A bench robot's turret needs a cover round the front and sides of its floor plate. Measure x forward from the turning axis, y sideways, and z up from the floor's underside.

- Floor: 15 mm thick, 138.5 mm to each side as far as x = 50, then straight in to 66 mm at the front, x = 141.
- Threads, M3: in the floor's sides at x = -5 and 33, z = 7.5; in two uprights' front faces at x = 141, y = ±58, z = 34 and 68.
- Fixed pedestal rim: 3 mm below the floor. The cover turns over it.
- Drive housings: undersides at z = 77, over the front corners.
- Belt plates: from 141 mm out on each side.
- Motor plates: behind x = -5.9 and above z = 39, from 137 mm out.
- Indoors, handled during service. 200 a year.

One strip of 1.5 mm 5052 follows the floor with four bends, 38.5° at each side corner and 51.5° at each front corner. The laser cuts the outline and all holes first, so nothing is welded.

The strip is 77 mm high and starts 1 mm below the floor. That leaves 2 mm over the pedestal's rim and 1 mm under the drive housings. Its sides stand 1 mm inside the belt plates. Behind x = -4 they step down to 38 mm, which passes 2 mm under the motor plates.

The front screws fix its place. The side screws go through slots 10 mm long, which take up the error that four bends add. Between the uprights the front is 41 mm high, and the top edge dips at the side corners.

The model, in FreeCAD:

```python
"""Turret skirt. Here z = 0 is the strip's lower edge, 1 mm below the floor's underside; FLOOR_Z, SKIRT_Z and SKIRT_BOLTS_Z are heights over the bench."""

import math
import FreeCAD as App
import Part
from FreeCAD import Vector

CLEARANCE = {3: 3.4, 4: 4.5, 5: 5.5, 6: 6.6}


def handed(points, side):
    """Points as they are for side -1, and mirrored across the x axis for side 1."""
    return [(p[0], -side * p[1], *p[2:]) for p in points]


NEAR, FAR = -1, 1
SHEET, BEND_R = 1.5, 1.5
FLOOR_Z, FLOOR_T = 304, 15
FLOOR_KNEE = 50
FLOOR_FRONT = 141
FLOOR_HALF = 138.5
FLOOR_NOSE = 66
CHEEK_Y = 52
CHEEK_T = 12
SKIRT_Z, SKIRT_H, SKIRT_LOW, SKIRT_SLOPE, SKIRT_REAR, SKIRT_STEP = 303, 77, 58, 50, -23, (-4, 38)
SKIRT_NOTCH, SKIRT_BOLTS_Z, SKIRT_SLOTS_X, SKIRT_SLOT = (103, 41), (338, 372), (-5, 33), (10, 3.4)


def contour(*nodes):
    """A face, anticlockwise through corners (x, y) and rounded corners (x, y, r)."""
    spots = [Vector(n[0], n[1], 0) for n in nodes]
    corners = []
    for k, node in enumerate(nodes):
        spot = spots[k]
        if len(node) == 3:
            before = (spot - spots[k - 1]).normalize()
            after = (spots[(k + 1) % len(spots)] - spot).normalize()
            turn = before.getAngle(after)
            back = node[2] * math.tan(turn / 2)
            middle = spot + (after - before).normalize() * (node[2] / math.cos(turn / 2) - node[2])
            corners.append((spot - before * back, middle, spot + after * back))
        else:
            corners.append((spot,))
    edges = []
    for k, corner in enumerate(corners):
        edges.append(Part.LineSegment(corners[k - 1][-1], corner[0]).toShape())
        if len(corner) == 3:
            edges.append(Part.Arc(*corner).toShape())
    return Part.Face(Part.Wire(edges))


def folded(points):
    """The section of a sheet that is bent at each inner point of its middle line."""
    spots = [Vector(p[0], p[1], 0) for p in points]
    ways = [(b - a).normalize() for a, b in zip(spots, spots[1:])]
    faces = {1: [], -1: []}
    for spot, before, after in zip(spots, ways[:1] + ways, ways + ways[-1:]):
        turn = before.cross(after).z
        way = before + after
        out = Vector(way.y, -way.x, 0) * (SHEET / 2 / (1 + before.dot(after)))
        for side, nodes in faces.items():
            corner = spot + out * side
            nodes.append((corner.x, corner.y, BEND_R + SHEET * (turn * side > 0)) if abs(turn) > 1e-6 else (corner.x, corner.y))
    return contour(*faces[1], *faces[-1][::-1])


def oblong(x0, y0, x1, y1, r=0):
    return contour(*[(*p, r) if r else p for p in ((x0, y0), (x1, y0), (x1, y1), (x0, y1))])


def slot(x, y, length, width):
    """A round-ended slot along x, centred on (x, y)."""
    r, a = width / 2, (length - width) / 2
    return Part.Face(Part.Wire([
        Part.LineSegment(Vector(x - a, y - r, 0), Vector(x + a, y - r, 0)).toShape(),
        Part.Arc(Vector(x + a, y - r, 0), Vector(x + a + r, y, 0), Vector(x + a, y + r, 0)).toShape(),
        Part.LineSegment(Vector(x + a, y + r, 0), Vector(x - a, y + r, 0)).toShape(),
        Part.Arc(Vector(x - a, y + r, 0), Vector(x - a - r, y, 0), Vector(x - a, y - r, 0)).toShape(),
    ]))


def upright(face, depth, base=Vector(0, 0, 0), angle=0):
    """Stands a face up at base, its x turned by angle about z, and extrudes it by depth each way."""
    turn = App.Rotation(Vector(0, 0, 1), angle) * App.Rotation(Vector(1, 0, 0), 90)
    reach = turn.multVec(Vector(0, 0, depth))
    face.Placement = App.Placement(base - reach, turn)
    return face.extrude(reach * 2)


SKIRT_SCREWS = [(s * (CHEEK_Y + CHEEK_T / 2), z - SKIRT_Z) for s in (NEAR, FAR) for z in SKIRT_BOLTS_Z]

slant = math.degrees(math.atan2(FLOOR_HALF - FLOOR_NOSE, FLOOR_FRONT - FLOOR_KNEE))
knee = (FLOOR_KNEE + SHEET / 2 * math.tan(math.radians(slant / 2)), FLOOR_HALF + SHEET / 2)
nose = (FLOOR_FRONT + SHEET / 2, FLOOR_NOSE + SHEET / 2 * math.tan(math.radians(45 - slant / 2)))
half = [(SKIRT_REAR, knee[1]), knee, nose]
skirt = folded(handed(half, FAR) + half[::-1]).extrude(Vector(0, 0, SKIRT_H))

notch = oblong(-SKIRT_NOTCH[0] / 2, SKIRT_NOTCH[1], SKIRT_NOTCH[0] / 2, SKIRT_H + 5, 2)
cuts = [upright(notch, SHEET, Vector(FLOOR_FRONT + SHEET / 2, 0, 0), 90)]
for s in (NEAR, FAR):
    flank = contour((0, SKIRT_LOW), (2, SKIRT_LOW), (SKIRT_SLOPE, SKIRT_H), (0, SKIRT_H))
    cuts.append(upright(flank, 2 * SHEET, Vector(knee[0], s * knee[1], 0), -s * slant))

# these go through both sides
across = FLOOR_HALF + 2 * SHEET
cuts.append(upright(oblong(FLOOR_KNEE - 2, SKIRT_LOW, knee[0] + 1, SKIRT_H), across))
cuts.append(upright(oblong(SKIRT_REAR - 5, SKIRT_STEP[1], SKIRT_STEP[0], SKIRT_H + 5, 2), across))
for x in SKIRT_SLOTS_X:
    cuts.append(upright(slot(x, FLOOR_Z + FLOOR_T / 2 - SKIRT_Z, *SKIRT_SLOT), across))

for y, z in SKIRT_SCREWS:
    cuts.append(Part.makeCylinder(CLEARANCE[3] / 2, 3 * SHEET, Vector(FLOOR_FRONT - SHEET, y, z), Vector(1, 0, 0)))

for tool in cuts:
    skirt = skirt.cut(tool)

result = skirt.removeSplitter()
Part.show(result)
```
